An upright wall in the head of a driverless pallet truck joins the deck to a roof plate 391 mm above it. It also carries a lift-guide pivot and 48 V switchgear. Positions are (back from the front edge, up from the deck), in mm.

- Pivot: 20 mm pin at (182.6, 265), with an M5 lock screw 14.5 ahead of it. This wall takes 1.5 kN.
- Switchgear, M4 pairs: 29 and 141 at height 95; 20 and 56 at 181; 70 and 138 at 215; 13 and 53 at 265; 78 and 130 at 310.
- Battery clamps: M8 at (145, 368) and (180, 368).
- A panel screws to the front edge with M5 at heights 219 and 329.
- Battery leads cross the wall between 20 and 120 from the front, at height 363.
- A pin with a 38 mm head is withdrawn sideways past the wall, on an axis at (245, 25).
- Dry indoor use; 300 a year.

Nearly everything here is a hole in one plane, so I laser-cut a flat plate of S355 and weld it between deck and roof. The front edge sets the thickness: an M5 thread in a 10 mm plate leaves 2.5 mm on each side. The pivot then bears at only 1500/(20 × 10) = 7.5 MPa. Its bore is reamed after welding, because the weld would pull a finished bore out of line.

The plate is 235 mm deep, which leaves 42 mm of steel behind the pivot bore. Its foot steps forward to 222 mm. The head of the withdrawn pin reaches forward to 245 − 19 = 226 mm, so it passes with 4 mm to spare.

The leads get a window of 112 x 30 mm with 10 mm corners, close under the plate's top edge and ahead of the clamp screws. A rubber trim 1.5 mm thick lines it, because leads of both poles pass here: one that chafes through on cut steel makes the wall live, and a second, of the other pole, shorts the battery. The small threads are tapped straight into the plate, so the switchgear needs no panel of its own. Their core holes are drilled: 3.3 mm, for M4, is too small to laser-cut cleanly through 10 mm.

The part in CadQuery (millimetres):

```python
"""Right bulkhead, drawn flat: its front edge is at x = -330, and the deck at y = 255."""

from math import cos, radians, sin
import cadquery as cq

SIDES = (-1, 1)


def polar(radius, angle, centre=(0, 0)):
    return centre[0] + radius * cos(radians(angle)), centre[1] + radius * sin(radians(angle))


def corners(dx, dy, centre=(0, 0)):
    return [(centre[0] + a * dx / 2, centre[1] + b * dy / 2) for a in SIDES for b in SIDES]


HEAD_TOP = 678
EDGE_R = 20
SEAM = 2
PLATE_T = 10
DECK_TOP = 255
ROOF_TOP = HEAD_TOP - EDGE_R - SEAM
ROOF_LOW = ROOF_TOP - PLATE_T
BULKHEAD_FRONT = -330
BULKHEAD_REAR = -95
BULKHEAD_FOOT = -108
LIFT = 120
FORK_Y = 192.5
LINK_T = 20
LINK_GAP = 1
LUG_Y = (LINK_T + PLATE_T) / 2 + LINK_GAP
CRANK_L = 130
CRANK_ANGLE = 38
HEEL_PIN, LINK_RISE = (-45, LIFT + 93), 387
CRANK_PIN = polar(-CRANK_L, CRANK_ANGLE, HEEL_PIN)
LINK_PIN = (CRANK_PIN[0], CRANK_PIN[1] + LINK_RISE)
PIN_BORE = 20
LOCK_D = 5
LOCK_R = 14.5
BATTERY_SIZE = (230, 160, 340)
CLAMP_X = (-185, -150)
CLAMP_RISE = 28
BATTERY_TOP = DECK_TOP + BATTERY_SIZE[2]
CONTROL_Z = (458, 600)
CONTROL_HOLES = corners(2 * (FORK_Y + LUG_Y), 110, (0, sum(CONTROL_Z) / 2))
RIGHT_WAY = ((-260, 620), 112, 30, 10)
CONTACTOR, FUSE, CONVERTER = ((-226, 470), 56, 64, 52), ((-297, 520), 28, 84, 30), ((-245, 350), 100, 64, 38)
CONTROL_FUSE, PRECHARGE = ((-292, 436), 24, 40, 18), ((-226, 565), 40, 36, 25)


def slot(centre, width, height, radius):
    return (
        cq.Workplane("XY", origin=(*centre, 0))
        .box(width, height, 2 * PLATE_T)
        .edges("|Z")
        .fillet(radius)
    )


def ears(unit):
    """The two screw holes of an electrical unit, on its plate."""
    (u, v), width, _, _ = unit
    return [(u + side * (width / 2 + 6), v) for side in SIDES]


def bulkhead(way):
    """Its foot is cut back, so that the head of the withdrawn pin passes."""
    control_bores = (
        cq.Workplane("YZ", origin=(BULKHEAD_FRONT, 0, 0))
        .pushPoints([(z, 0) for y, z in CONTROL_HOLES if y > 0])
        .circle(5 / 2)
        .extrude(12)
    )
    return (
        cq.Workplane("XY")
        .polyline([
            (BULKHEAD_FRONT, DECK_TOP),
            (BULKHEAD_FOOT, DECK_TOP),
            (BULKHEAD_FOOT, 340),
            (BULKHEAD_REAR, 370),
            (BULKHEAD_REAR, ROOF_LOW),
            (BULKHEAD_FRONT, ROOF_LOW),
        ])
        .close()
        .extrude(PLATE_T / 2, both=True)
        .edges("|Z")
        .edges(cq.selectors.BoxSelector((BULKHEAD_FOOT - 1, 339, -1), (BULKHEAD_REAR + 1, 371, 1)))
        .fillet(20)
        .cut(slot(*way))
        .cut(control_bores)
        .faces(">Z")
        .workplane(origin=(0, 0, 0))
        .pushPoints([LINK_PIN])
        .hole(PIN_BORE)
        # The hole beside the pivot bore for the screw through the pin's head.
        .pushPoints([polar(LOCK_R, 180, LINK_PIN)])
        .hole(LOCK_D)
    )


result = (
    bulkhead(RIGHT_WAY)
    .faces(">Z")
    .workplane(origin=(0, 0, 0))
    .pushPoints([*ears(CONTACTOR), *ears(FUSE), *ears(CONVERTER), *ears(CONTROL_FUSE), *ears(PRECHARGE)])
    .hole(4)
    .pushPoints([(x, BATTERY_TOP + CLAMP_RISE) for x in CLAMP_X])
    .hole(8)
)
```
